A carriage passes under a stainless sealing strip, 48 mm wide and 0.15 mm thick, and lifts it on the way. This part is the ramp at one end of the carriage over which the strip slides, dry, at up to 250 mm/s.

It sits on a ledge of the carriage, 15 mm long. Take the ledge as height 0 and the step at its inner end as x 0. Beyond the step the carriage's top is at 3.3 mm, and the strip must not touch it. A roof lies at 6.8 mm. Outside the carriage the strip lies flat 3.2 mm below the ledge. The ledge has an M3 thread at x 5.5 in the middle, and two 3 mm holes, 4 mm deep, at x 5.5, 12 mm to each side. There is 52 mm of width. The strip must stay elastic. 3,000 a year.

Steel on aluminium would score, so the strip gets an acetal surface. The crest is 2 mm from the step and 3.77 mm high, which carries the strip about 0.47 mm above the carriage's top.

From the crest the surface falls away on a 35 mm radius. Bent to that, the strip sees 193,000 x 0.15 / (2 x 35) = 414 MPa, well within hard-rolled stainless. At the outer end the pad is still about 1.3 mm thick, enough to mould.

It is 36 mm wide. Two pegs of 2.8 mm locate it in the 3 mm holes and stop it turning, so a single M3 countersunk screw is enough. The screw's head lies 2.7 mm above the ledge, at least 0.35 mm below the sliding surface, where the strip cannot reach it. The mould parts at the seat.

The part in build123d (millimetres):

```python
"""Wear pad. The strip slides over its crest.

The pad is drawn with x = 0 at the step and z = 0 on the ledge. BRIDGE_X (the step) and CREST_X count from the carriage's middle,
DECK_Z and RAMP_Z (the ledge) from the underside of the whole unit.
"""

import math
from build123d import *

DECK_Z = 74  # the strip lies here
SIDES = (-1, 1)
CLEAR = {3: 3.4, 4: 4.5, 5: 5.5}
SINK_D = 6.8
BRIDGE_X = 19
PEG_PLAY = 0.2  # on the pegs' diameter, and between the pad and the step
STRIP_T = 0.15
CREST_X, ARCH_R, ARCH_ANGLE, ARCH_FLAT = 21, 35, 25, 1
ARCH_SIN, ARCH_COS = math.sin(math.radians(ARCH_ANGLE)), math.cos(math.radians(ARCH_ANGLE))
ARCH_RISE = (2 * ARCH_R + STRIP_T) * (1 - ARCH_COS) + ARCH_FLAT * ARCH_SIN
RAMP_L, RAMP_W, RAMP_Z = 15, 36, 77.2
RAMP_PEG_X, RAMP_PEG_Y, RAMP_PEG_D, RAMP_PEG_L = 5.5, 12, 3, 3
RAMP_SEAT = 2.7  # the screw's head lies this high, clear of the strip
DRAFT = 1
DOWN = (Align.CENTER, Align.CENTER, Align.MAX)
UP = (Align.CENTER, Align.CENTER, Align.MIN)


def hole(d, depth, lead_in=0):
    Cylinder(d / 2, depth, align=DOWN, mode=Mode.SUBTRACT)
    if lead_in:
        Cone(d / 2, d / 2 + lead_in, lead_in, align=DOWN, mode=Mode.SUBTRACT)


def countersunk(depth):
    hole(CLEAR[3], depth, (SINK_D - CLEAR[3]) / 2)


crest, high = CREST_X - BRIDGE_X, DECK_Z + ARCH_RISE - RAMP_Z - 0.03
with BuildPart() as part:
    with BuildSketch():
        with Locations((RAMP_L, 0)):
            Rectangle(RAMP_L - PEG_PLAY, RAMP_W, align=(Align.MAX, Align.CENTER))
    extrude(amount=high, taper=DRAFT)
    with BuildSketch(Plane.XZ):
        with Locations((crest, high - ARCH_R)):
            Circle(ARCH_R)
        Rectangle(crest, high, align=(Align.MIN, Align.MIN))
    extrude(amount=RAMP_W, both=True, mode=Mode.INTERSECT)
    with Locations(*[(RAMP_PEG_X, s * RAMP_PEG_Y) for s in SIDES]):
        Cylinder((RAMP_PEG_D - PEG_PLAY) / 2, RAMP_PEG_L, align=DOWN)
    chamfer(part.edges().group_by(Axis.Z)[0], 0.4)
    with Locations((RAMP_PEG_X, 0, RAMP_SEAT)):
        countersunk(RAMP_SEAT)
        Cylinder(SINK_D / 2, high, align=UP, mode=Mode.SUBTRACT)

result = part.part
```
